This part hangs a small diaphragm pump, about 0.4 kg, under the flat floor of a drone's spray tank. Two M4 threaded inserts in the floor, at x = ±17 mm, have their midpoint as datum. The pump's upright back lies 23 mm in front of it behind a 2 mm rubber pad, and has M4 threads at x = ±23, 16 and 34 mm below the floor. The tank's outlet fitting begins 18 mm behind the datum. Pump vibration and pesticide are constant, and manoeuvres double the weight. 300 are wanted a year.

One flat face under the floor and one upright face behind the pump call for a simple angle. I cut it by laser from 2 mm 5052-H32 sheet and bend it once. That alloy takes an inside radius equal to its thickness, where 6061-T6 would tend to crack. Anodising guards it against the spray.

The upper leg is 30 mm long and ends 9 mm behind the datum, half-way to the outlet fitting. The upright leg reaches 42 mm below the floor, 8 mm past the lower screws. A width of 60 mm leaves 7 mm beside the outer screws.

The pump's axis is about 50 mm in front of the floor screws. At twice its weight, 8 N, the moment there is 400 N mm, and the sheet sees about 12 MPa between the holes. That is low enough for steady vibration. All six holes are 4.5 mm, which gives the M4 screws some play for the moulded tank.

The model, in build123d:

```python
"""Pump hanger. The front is toward -y, and the datum between the two floor inserts lies at (0, -42, 130)."""

from build123d import *

CLEAR_M4 = 4.5
SUMP_Z = 130
PUMP_Y = -92
PUMP_INSERTS = [(s * 17, -42) for s in (-1, 1)]
PUMP_BACK, PAD_T, HANGER_T, HANGER_W, HANGER_BOTTOM, HANGER_END = 27, 2, 2, 60, 88, -33
PUMP_SCREWS = [(s * 23, z) for s in (-1, 1) for z in (96, 114)]


def corners_at(sketch, test):
    return [v for v in sketch.vertices() if test(v.X, v.Y)]


HANGER_Y = PUMP_Y + PUMP_BACK + PAD_T

with BuildPart() as part:
    with BuildSketch(Plane.YZ) as section:
        Polygon((HANGER_Y, HANGER_BOTTOM), (HANGER_Y + HANGER_T, HANGER_BOTTOM), (HANGER_Y + HANGER_T, SUMP_Z - HANGER_T),
                (HANGER_END, SUMP_Z - HANGER_T), (HANGER_END, SUMP_Z), (HANGER_Y, SUMP_Z), align=None)
        fillet(corners_at(section, lambda y, z: y < HANGER_Y + 0.1 and z > SUMP_Z - 0.1), 2 * HANGER_T)
        fillet(corners_at(section, lambda y, z: abs(y - HANGER_Y - HANGER_T) + abs(z - SUMP_Z + HANGER_T) < 0.1), HANGER_T)
    extrude(amount=HANGER_W / 2, both=True)
    with Locations(*[(x, y, SUMP_Z) for x, y in PUMP_INSERTS]):
        Hole(CLEAR_M4 / 2, 5)
    with Locations(*[(x, HANGER_Y, z) for x, z in PUMP_SCREWS]):
        Cylinder(CLEAR_M4 / 2, 10, rotation=(90, 0, 0), mode=Mode.SUBTRACT)

result = part.part
```
